Chest and shoulders of a reception robot, as a painted cover over a finished frame.

Datum: the shoulder axis on the midplane. The neck's axis rises through the same point.

- The outer surface is given, with flat shoulders 174 mm to each side.
- At 125 below, it is bonded to the waist shell, which has four sockets for 3 mm pegs, 3.3 mm deep.
- Shoulder drives with a 98 mm flange go in from outside after the cover is on. A trim ring then closes each hole: spigot 99.6, brim 105.
- A neck collar, 76 mm across, stands in the middle and must not be touched.
- Frame: a beam with its top face 73 below, M4 screws from underneath at 92 to each side, straight below the axis.
- A back panel, 4 mm thick, with two M3 screws at 91 below, 123 to each side.

It carries no load but its own weight and a visitor's hand. Twenty a year.

A cover with this much curvature and lugs that reach deep inside is printed in PA12 powder; twenty a year don't repay a mould. The wall is 4 mm, and 7.5 at the bonded edge and round the panel's opening.

The shoulder holes are 101 mm. That passes the 98 mm flange with 1.5 mm all round, and the ring's 105 mm brim still hides the edge. The neck hole is 79 mm, 1.5 mm clear of the collar, in a shallow dish of 400 mm radius.

Two long lugs, 14 mm wide and 10 high, run from the wall to the beam's screws and hold M4 inserts, so the cover is pulled down from below and no screw shows. Smaller lugs hold M3 inserts for the panel, whose ledge is sunk 4.4 mm. Four 3 mm pegs hang from the lower edge and place this section on the waist while the glue sets.

The part in build123d (millimetres):

```python
"""Torso upper. Heights run from the floor and x from the drive wheels' axle; the robot faces -x. The brief's datum lies at x = 38, y = 0, z = 1125."""

import math
from bisect import bisect
from functools import cache
from build123d import *
from build123d.topology import SkipClean

UP = (Align.CENTER, Align.CENTER, Align.MIN)
CUT = Mode.SUBTRACT
SIDES = (-1, 1)  # left, right
LEAD_IN = 0.5
BODY_ROWS = [
    (72, -266, 254, 244, 0.18), (150, -267, 251, 247, 0.18), (250, -267, 235, 247, 0.18), (350, -264, 208, 241, 0.18),
    (450, -258, 168, 229, 0.17), (550, -248, 120, 210, 0.17), (650, -235, 69, 184, 0.17), (725, -223, 36, 161, 0.16),
    (800, -209, 17, 139, 0.14), (875, -192, 23, 125, 0.10), (950, -170, 63, 125, 0.06), (1020, -144, 109, 147, 0.11),
    (1075, -118, 131, 176, 0.22), (1125, -83, 140, 199, 0.11), (1165, -47, 137, 191, -0.09), (1192, -4, 124, 145, -0.12),
    (1207, 30, 99, 102, 0), (1212, 52, 74, 70, 0)]
WAIST_Z = 725
TOP_Z = BODY_ROWS[-1][0]
WALL, THICK = 4, 7.5  # shell, and shell at laps and bonded joints
SEAM, LAP, LAP_PLAY, BORDER = 0.8, 8, 0.4, 12  # gap between shells; ledge under a cover, play above it, thick border beside it
TORSO_SPLIT = 1000
PEG_D = 3
PEG_L = 3
LUG_D, LUG_H = 14, 10  # width and height of the lugs that rest on the frame
TORSO_LUGS, LUG_PEG = [(x, s * y) for x, y in ((-50, 138), (-140, 118)) for s in SIDES], (6, 5)  # on the section below this one; their pegs stand in the frame's plate at the waist: diameter, length
PAD_D, PAD_DEPTH = 12, 6.5  # pads on which the covers bear
PANEL_MAGNETS = (830, 108)
PANEL_SCREWS = (1034, 123)
PANEL_EDGE = [(160, 1061), (110, 1059), (86, 1052), (63, 1036), (40, 1013), (12, 978), (-7, 942), (-23, 900), (-35, 840), (-36, 792)]
BELLY_ARCH = [(101, 720), (83, 781), (63, 847), (42, 902), (26, 942), (14, 966), (0, 975)]  # y, z of the seam line on the belly
AXIS_X, SHOULDER_Z, SHOULDER_Y, SHOULDER_HOLE = 38, 1125, 174, 101
CHEST_LUGS = [(AXIS_X, s * 92) for s in SIDES]  # screwed to the beam from below, through the back panel's opening
DISH_R, DISH_Z, NECK_HOLE = 400, 1204, 79
STOP_AT, POWER_AT = (760, 0), (761, -121)  # height, y of the buttons
RELEASE_AT = (761, 146, -1)  # the brake release lies sunk in the right flank, under the hand that pushes the robot
STOP_WELL, POWER_WELL = (22.6, 4, 3), (18.6, 2.5, 4)  # diameter, depth, thickness of the floor
BASE_Z = 70
BASE_T = 5
FLOOR_Z = BASE_Z + BASE_T
CARRIER_CUT = (-52, 44, 122)
ARCH_WALL = 2.5
ARCH_BOSSES = [(s * 25, 100) for s in SIDES]
CARRIER_Z = 26
CARRIER_T = 5
SPRING_Z = CARRIER_Z + CARRIER_T
MAST, MAST_Y, LOWER_MAST_X, UPPER_MAST_X = 30, 55, -85, -45  # profile 30 x 30, slot 8
WAIST_T = 6
WAIST_TOP = WAIST_Z + WAIST_T / 2
UPPER_TIE_Z, LOWER_TIE_Z, RACK_TIE_Y, RACK_TIES_Z = 850, 140, 78, {"low": 236, "middle": 414, "high": 600}
WEB_TIE, FLOOR_TIES = (-44, 88, 14), {"nose": (-152, -8, -90), "tail": (194, 62, 180)}  # x, y and turn of the eye
BEAM_Z = 1046
BEAM_T = 6
BEAM_TOP = BEAM_Z + BEAM_T
RACK_GAP = 10
RACK_T = 4
RACK_X = LOWER_MAST_X + MAST / 2 + RACK_GAP
BARREL = 16
MAGNET_T = 3
MAGNET_HOLE = 8.1
INSERT_HOLE = {3: 4, 4: 5, 6: 7}


def sin(degrees):
    return math.sin(math.radians(degrees))


def cos(degrees):
    return math.cos(math.radians(degrees))


def rod(d, z0, z1, mode=Mode.ADD):
    """A cylinder from z0 to z1 at each of the current places."""
    with Locations((0, 0, min(z0, z1))):
        Cylinder(d / 2, abs(z1 - z0), align=UP, mode=mode)


def slab(length, width, z0, z1, at=(0, 0), mode=Mode.ADD):
    """A block from z0 to z1 at each of the current places."""
    with Locations((*at, min(z0, z1))):
        Box(length, width, abs(z1 - z0), align=UP, mode=mode)


def faired(rows, count):
    """Rows at even steps on a fair curve through the given ones."""
    steps = [math.dist(a, b) for a, b in zip(rows, rows[1:])]
    rates = [[(v - u) / h for u, v in zip(a, b)] for a, b, h in zip(rows, rows[1:], steps)]
    slopes = [[(p * k + q * h) / (h + k) for p, q in zip(a, b)] for a, b, h, k in zip(rates, rates[1:], steps, steps[1:])]
    slopes = [[2 * r - s for r, s in zip(rates[0], slopes[0])], *slopes, [2 * r - s for r, s in zip(rates[-1], slopes[-1])]]
    out = []
    for i in range(count):
        s, k = i * sum(steps) / (count - 1), 0
        while k < len(steps) - 1 and s > steps[k]:
            s, k = s - steps[k], k + 1
        t, h = s / steps[k], steps[k]
        out.append(tuple((1 + 2 * t) * (1 - t) ** 2 * a + t * (1 - t) ** 2 * h * p + t * t * (3 - 2 * t) * b + t * t * (t - 1) * h * q
                         for a, b, p, q in zip(rows[k], rows[k + 1], slopes[k], slopes[k + 1])))
    return out


BODY_TABLE = faired(BODY_ROWS, 400)
BODY_LEVELS = [r[0] for r in BODY_TABLE]


def body_row(z, depth=0):
    """Front, back, half width and bluntness at a height, so deep under the outer face."""
    if depth:
        near = [(body_row(z + depth * sin(a)), depth * cos(a)) for a in range(-88, 89, 4)]
        return max(r[0] + e for r, e in near), min(r[1] - e for r, e in near), min(r[2] - e for r, e in near), body_row(z)[3]
    k = min(max(bisect(BODY_LEVELS, z), 1), len(BODY_TABLE) - 1)
    a, b = BODY_TABLE[k - 1], BODY_TABLE[k]
    return [u + (v - u) * (z - a[0]) / (b[0] - a[0]) for u, v in zip(a[1:], b[1:])]


def egg_point(low, high, half, blunt, angle, full=0.0):
    """Along and across an egg-shaped outline from low to high; angle 0 is the blunt end."""
    return low + (high - low) * (1 + cos(angle) + blunt * sin(angle) ** 2) / 2, half * sin(angle) * (1 + full * cos(angle) ** 2)


def egg(a, b, half, blunt, full=0.0):
    """The egg-shaped outline from the point a to the point b, half wide to each side."""
    spots = [egg_point(0, 1, half, blunt, angle, full) for angle in range(54, 414, 18)]
    points = [Vector(a) + (Vector(b) - Vector(a)) * along + Vector(0, across, 0) for along, across in spots]
    return Wire([Edge.make_spline(points, periodic=True, parameters=list(range(len(points) + 1)))])


def body_outline(z, depth, inset=0, level=None):
    front, back, half, blunt = body_row(z, depth)
    return egg((front + inset, 0, level or z), (back - inset, 0, level or z), half - inset, blunt)


@cache
def torso_form(depth):
    """All that lies deeper than depth under the torso's outer face."""
    low, first = WAIST_Z + SEAM / 2, bisect(BODY_LEVELS, WAIST_Z)
    levels = [low, *(BODY_LEVELS[first + (len(BODY_LEVELS) - 1 - first) * k // 19] for k in range(1, 20))]
    return Solid.make_loft([body_outline(z - depth * ((z - low) / (TOP_Z - low)) ** 12, depth) for z in levels])


def skin_at(z, y, way=1):
    """The place on the back (way 1) or the front (-1) of the body: z points out of it, y up along it."""
    def x(z, y):
        row = body_row(z)
        return egg_point(*row, 90 - way * (90 - math.degrees(math.asin(y / row[2]))))[0]
    out = Vector(1, (x(z, y - 1) - x(z, y + 1)) / 2, (x(z - 2, y) - x(z + 2, y)) / 4) * way
    return Plane((x(z, y), y, z), Vector(0, 0, 1).cross(out), out).location


def both_sides(z, y, way=1):
    return [skin_at(z, s * y, way) for s in SIDES]


def beside(points, gap):
    """A line that runs gap to the right of the given one."""
    ways = [(Vector(points[min(k + 1, len(points) - 1)]) - Vector(points[max(k - 1, 0)])).normalized() for k in range(len(points))]
    return [(p[0] + way.Y * gap, p[1] - way.X * gap) for p, way in zip(points, ways)]


@cache
def panel_zone(gap):
    """The back panel's outline seen from the side, grown by gap."""
    edge, bottom = beside(PANEL_EDGE, gap), PANEL_EDGE[-1][1] - gap
    edge[-1] = (edge[-1][0], bottom)
    with BuildPart() as zone:
        with BuildSketch(Plane.XZ) as outline:
            with BuildLine():
                Spline(edge)
                Polyline(edge[-1], (edge[0][0], bottom), edge[0])
            make_face()
            fillet(outline.vertices().sort_by(Axis.X)[0], 12 + gap)
        extrude(amount=300, both=True)
    return zone.part


def box_between(low, high):
    return Solid.make_box(*(b - a for a, b in zip(low, high)), Plane(low))


BUTTON_WELLS = [(skin_at(*STOP_AT), *STOP_WELL), (skin_at(*POWER_AT), *POWER_WELL), (skin_at(*RELEASE_AT), *POWER_WELL)]
SHOULDERS = [Plane((AXIS_X, 0, SHOULDER_Z), (-s, 0, 0), (0, s, 0)).location for s in SIDES]  # z points outward, y up


def upright_pegs(z, angles):
    """Pegs that hang from a level joint."""
    return [Pos(*egg_point(*body_row(z - PEG_L / 2, THICK / 2), angle), z) * Rot(180, 0, 0) for angle in angles]


def between(low, high):
    return box_between((-300, -300, low), (300, 300, high))


def lugs(points, z0, z1, form, reach=50):
    """Round-ended lugs that reach from the wall to the points."""
    front, back = body_row(z1)[:2]
    with BuildPart() as part:
        with BuildSketch(Plane.XY.offset(z0)):
            for x, y in points:
                way = Vector(x - (front + back) / 2, y).normalized()
                SlotCenterPoint(Vector(x, y) + way * reach / 2, (x, y), LUG_D)
        extrude(amount=z1 - z0)
        add(form(WALL / 2), mode=Mode.INTERSECT)
    return part.part


def catch_lugs(places):
    """Lugs that reach from a ledge, which lies toward +y of each place, to under the pads of a cover."""
    with BuildPart() as part:
        with Locations(*places):
            rod(PAD_D + 2, -PAD_DEPTH, -PAD_DEPTH - 7)
            slab(PAD_D + 2, 20, -PAD_DEPTH, -PAD_DEPTH - 7, (0, 10))
    return part.part


def torso_limits(depth):
    """The dish round the neck and the flats under the shoulder rings, so deep."""
    with BuildPart() as limits:
        with BuildSketch(Plane.XZ):
            with Locations((AXIS_X, DISH_Z + DISH_R)):
                Circle(DISH_R + depth)
            with Locations((AXIS_X, DISH_Z - 20)):
                Rectangle(150, 60, align=(Align.MIN, Align.MIN), mode=Mode.INTERSECT)
        revolve(axis=Axis((AXIS_X, 0, 0), (0, 0, 1)))
        with Locations(*SHOULDERS):
            slab(220, 220, SHOULDER_Y - depth, SHOULDER_Y + 50)
    return limits.part


def seam_line(points, plane):
    """A strip as wide as a seam along a curve."""
    inner, outer = beside(points, -SEAM / 2), beside(points, SEAM / 2)
    with BuildSketch(plane) as strip:
        with BuildLine():
            Spline(inner)
            Spline(outer)
            Line(inner[0], outer[0])
            Line(inner[-1], outer[-1])
        make_face()
    return strip.sketch


def belly_line():
    arch = seam_line(BELLY_ARCH + [(-y, z) for y, z in BELLY_ARCH[-2::-1]], Plane.YZ.offset(-250))
    with BuildPart() as line:
        extrude(arch, amount=130, dir=(1, 0, 0))
        add(torso_form(SEAM), mode=CUT)
    return line.part


@cache
def torso():
    joint = box_between((-200, -200, TORSO_SPLIT - BORDER / 2), (200, 200, TORSO_SPLIT + BORDER / 2))
    with BuildPart() as seats:
        for at, d, depth, floor in BUTTON_WELLS:
            with Locations(at):
                rod(d + 7, -3, -depth - floor)
    with BuildPart() as feet:
        with Locations(*[(x, y, WAIST_TOP) for x, y in TORSO_LUGS]):
            rod(LUG_PEG[0], 1, -LUG_PEG[1])
        chamfer(feet.edges().group_by(Axis.Z)[0], 1)
        add(lugs(TORSO_LUGS, WAIST_TOP, WAIST_TOP + LUG_H, torso_form))
    with BuildPart() as holes:
        for at, d, depth, _ in BUTTON_WELLS:
            with Locations(at):
                rod(d, 3, -depth)
                rod(BARREL + 0.2, 0, -10)
        with Locations(*SHOULDERS):
            rod(SHOULDER_HOLE, SHOULDER_Y - WALL - 0.5, SHOULDER_Y + 1)
        with Locations((AXIS_X, 0)):
            rod(NECK_HOLE, DISH_Z - 22, TOP_Z)
        with Locations(*CHEST_LUGS):
            rod(INSERT_HOLE[4], BEAM_TOP - 1, BEAM_TOP + LUG_H + 1)
        with Locations(*both_sides(*PANEL_MAGNETS)):
            rod(PAD_D + 2, 0, -PAD_DEPTH)
            rod(MAGNET_HOLE, -PAD_DEPTH + 1, -PAD_DEPTH - MAGNET_T)
        with Locations(*both_sides(*PANEL_SCREWS)):
            rod(PAD_D + 2, 0, -PAD_DEPTH)
            rod(INSERT_HOLE[3], -PAD_DEPTH, -PAD_DEPTH - 8)
    catches = [at * Rot(0, 0, -90 * s) for s, at in zip(SIDES, both_sides(*PANEL_MAGNETS))] + both_sides(*PANEL_SCREWS)
    with BuildPart() as shell, SkipClean():
        add(torso_form(0) - torso_limits(0) - panel_zone(-LAP), clean=False)
        add([belly_line(), panel_zone(SEAM / 2) - torso_form(WALL + LAP_PLAY)], mode=CUT, clean=False)
        add(torso_form(THICK) & between(0, PANEL_EDGE[0][1] + 2 * BORDER), mode=CUT, clean=False)
        add(torso_form(WALL) - torso_limits(WALL) - panel_zone(BORDER) - joint, mode=CUT, clean=False)
        add([seats.part, feet.part, catch_lugs(catches)], clean=False)
        add(lugs(CHEST_LUGS, BEAM_TOP, BEAM_TOP + LUG_H, torso_form, 90), clean=False)
        add(holes.part, mode=CUT, clean=False)
        return shell.part & between(0, TORSO_SPLIT), shell.part & between(TORSO_SPLIT, TOP_Z + 1)


TORSO_PEGS = upright_pegs(TORSO_SPLIT, (100, 150, 210, 260))
ARCHES = [Pos(0, 0, FLOOR_Z) * Rot(0, 0, 90 - 90 * s) for s in SIDES]
ARCH_BOSS_AT = [Plane((x, CARRIER_CUT[2] - ARCH_WALL, z), (0, 0, 1), (0, -1, 0)).location for x, z in ARCH_BOSSES]  # z points into the bay, x up
WEB_TIES = [Pos(WEB_TIE[0], s * WEB_TIE[1], SPRING_Z) * Rot(0, 0, s * (90 + WEB_TIE[2])) for s in SIDES]
RACK = Plane((RACK_X, 0, 0), (0, 1, 0), (1, 0, 0)).location  # x runs to the right, y up, z to the back
HAND = ("left", "right")
TIES = {}  # the robot's cable ties, which don't shape this cover: the screw of each, and the place of its eye
for where, x, z in (("upper mast", UPPER_MAST_X, UPPER_TIE_Z), ("lower mast", LOWER_MAST_X, LOWER_TIE_Z)):
    for s, side in zip(SIDES, HAND):
        face = s if z < WAIST_Z else -s
        TIES[f"{side} {where}"] = "Tie screw", Plane((x, s * MAST_Y + face * MAST / 2, z), (1, 0, 0), (0, face, 0)).location
for s, side, web, arch in zip(SIDES, HAND, WEB_TIES, ARCHES):
    TIES[f"{side} web"] = "Small tie screw", web
    TIES |= {f"{side} {height}": ("Small tie screw", RACK * Pos(s * RACK_TIE_Y, z, RACK_T) * Rot(0, 0, 90 - 90 * s)) for height, z in RACK_TIES_Z.items()}
    TIES |= {f"{side} arch {end}": ("Arch tie screw", arch * at) for end, at in zip(("front", "rear"), ARCH_BOSS_AT[::s])}
TIES |= {end: ("Small tie screw", Pos(x, y, FLOOR_Z) * Rot(0, 0, turn)) for end, (x, y, turn) in FLOOR_TIES.items()}
shell = torso()[1]
pegs = TORSO_PEGS
sockets = ()
added = ()
cut = ()

added = [*added, *(at * Solid.make_cylinder(PEG_D / 2, PEG_L + LEAD_IN, Plane.XY.offset(-LEAD_IN)) for at in pegs)]
cut = [*cut, *sockets]
with BuildPart() as part, SkipClean():
    add(shell, clean=False)
    if added:
        add(added, clean=False)
    if cut:
        add(cut, mode=CUT, clean=False)

result = part.part
```
